Each end of a small motor's shaft needs a plain bearing, one part for both ends, so 1,000,000 a year. It must run 2,000 hours without service.

Datum: the outer face of the plate it sits in, z positive outward. The plate is 0.8 mm thick with a 6 mm H7 hole. The shaft is 2 mm h6, hardened and ground, and turns at up to 750 rpm. The worse end carries 4.2 N sideways.

At the front, a 5 mm nylon washer on the rotor rubs on the inner end at z = −1.7, with up to 2.6 N. There the part also centres the motor in a 10 mm hole in a 1 mm bracket that lies on the plate. The customer's pinion starts at z = 3. The bearing must not come loose from the plate in either direction. Air up to 40 °C, can up to about 80 °C.

Long life without service at low load suits oil-filled sintered bronze. The pressure is 4.2 N / (2 x 2.8 mm) = 0.75 MPa at 0.08 m/s.

The part is pressed head up from powder. The head is 10 mm across and 1.5 high, so it fills the bracket's hole and stands 0.5 mm proud, clear of the pinion. The spigot is 6.03 mm, 0.03 over the seat. Inside the plate a ring punch pushes the spigot's skin down into a collar, 6.8 mm across and 0.35 thick, so that head and collar hold the plate between them. The 5.5 mm nose that remains ends at z = −1.7 as the thrust face.

The bore is 2.02 mm, for about 0.02 mm of clearance on the standard shaft. A sizing pin burnishes it during swaging; cutting would smear the pores shut. The chamfers end in 0.1 mm flats, since a powder punch can't have a knife edge.

CAD program (CadQuery, mm):

```python
"""Bushing. As set: a ring punch has pushed the spigot's skin down into a collar behind the plate."""

import cadquery as cq

SHEET = 0.8                     # thickness of the plate
SEAT_D = 6                      # H7 seat of a bushing
HEAD_D, HEAD_H = 10, 1.5        # the pilot that centres the motor in its host
BUSH_BORE = 2.02                # sized over a pin; oversize, since the shaft must keep its standard size
BUSH_GRIP = 0.03                # interference in the seat
NOSE_D, NOSE_H = 5.5, 0.9       # inside the plate
COLLAR_D, COLLAR_H = 6.8, 0.35  # swaged over the plate
BUSH_EDGE, BORE_EDGE = 0.15, 0.2
BUSH_LAND = 0.1                 # each chamfer ends in a flat for the powder punch


def bushing_section(inner_end):
    """Half section of a bushing: head on z = 0, spigot through the plate, then the given points."""
    bore, spigot, end = BUSH_BORE / 2, (SEAT_D + BUSH_GRIP) / 2, -SHEET - NOSE_H
    land, mouth = HEAD_H - BUSH_EDGE, bore + BUSH_LAND + BORE_EDGE
    return cq.Workplane("XZ").polyline([
        (mouth, HEAD_H), (bore + BUSH_LAND, HEAD_H - BORE_EDGE), (bore, HEAD_H - BORE_EDGE),
        (bore, end + BORE_EDGE), (bore + BUSH_LAND, end + BORE_EDGE), (mouth, end), *inner_end, (spigot, 0), (HEAD_D / 2, 0),
        (HEAD_D / 2, land), (HEAD_D / 2 - BUSH_LAND, land), (HEAD_D / 2 - BUSH_LAND - BUSH_EDGE, HEAD_H),
    ]).close()


collar = -SHEET - COLLAR_H
section = bushing_section([(NOSE_D / 2, -SHEET - NOSE_H), (NOSE_D / 2, collar), (COLLAR_D / 2, collar),
                           (COLLAR_D / 2, -SHEET), ((SEAT_D + BUSH_GRIP) / 2, -SHEET)])
bushing = section.revolve(360, (0, 0, 0), (0, 1, 0))

result = bushing
```
